In a robot arm's shoulder this part joins a servo motor below to a gear unit above, on one axis, and is clamped with the gear unit in the arm's base. The motor is 60 mm square with a pilot 50 mm across and 3 high, four M5 clearance holes on a 70 mm circle and a shaft 30 mm long; the gear unit has the same pilot facing down, a 93 mm flange with eight M5 clearance holes on 82 mm, turned 22.5° from the motor's sides, and an input hub 22 mm long that must end level with the shaft; the base has a 93.04 mm bore, 10 deep, with threads under the eight holes. Peak torque is 73 N m, grease must not escape at the motor's face, and 60 are needed a year.

Shaft and hub settle the thickness: 30 − 22 = 8 mm. What remains is a ring, turned from 6061-T6 with bore and rim in one chucking so that they run true.

A single 50.02 mm bore takes both pilots, 3 mm from each side, so motor and gear unit share one centring surface. The 93 mm rim fits the base's bore, whose last 2 mm centre the gear unit's flange. Eight 5.5 mm holes let the long screws through; at 73 N m each carries 73/(8 × 0.041) = 220 N. Four M5 threads hold the motor.

A groove in the lower face, 53.6 to 58 mm across and 1.2 deep, squeezes a 1.5 mm O-ring by 20% against the motor.

The part in OpenSCAD (millimetres):

```openscad
// Shoulder adapter.

$fn = 192;

SIZE_20_CIRCLE = 82;
SIZE_20_ADAPTER = 93;
ADAPTER = 8;
SEAL_GROOVE = [53.6, 58];
SEAL_DEPTH = 1.2;
FRAME_60_PILOT = 50;
FRAME_60_CIRCLE = 70;
FRAME_60_BOLT = 5;
CLEAR_5 = 5.5;
eps = 0.01;

module circle_of(d, count, start = 0) {
    for (k = [0 : count - 1])
        rotate([0, 0, start + 360 * k / count])
            translate([d / 2, 0, 0])
                children();
}

module reducer_bolts() {
    circle_of(SIZE_20_CIRCLE, 8, 22.5) children();
}

module motor_bolts() {
    circle_of(FRAME_60_CIRCLE, 4, 45) children();
}

module hole(d, z0, z1) {
    translate([0, 0, z0 - eps])
        cylinder(d = d, h = z1 - z0 + 2 * eps);
}

// Revolves corners (radius, z) about the z axis.
module turned(profile) {
    rotate_extrude() polygon(profile);
}

module adapter_section() {
    r = SIZE_20_ADAPTER / 2;
    bore = FRAME_60_PILOT / 2 + 0.01;
    turned([
        [bore + 0.5, 0], [r - 0.5, 0], [r, 0.5], [r, ADAPTER - 0.5],
        [r - 0.5, ADAPTER], [bore + 0.5, ADAPTER], [bore, ADAPTER - 0.5], [bore, 0.5]
    ]);
}

// Centres the motor and the reducer in one bore.
module adapter() {
    inside = SEAL_GROOVE[0] / 2;
    outside = SEAL_GROOVE[1] / 2;
    difference() {
        adapter_section();
        // the reducer's screws pass through it into the base
        reducer_bolts() hole(CLEAR_5, 0, ADAPTER);
        motor_bolts() hole(FRAME_60_BOLT, 0, ADAPTER);
        turned([[inside, -eps], [outside, -eps], [outside, SEAL_DEPTH], [inside, SEAL_DEPTH]]);
    }
}

adapter();
```
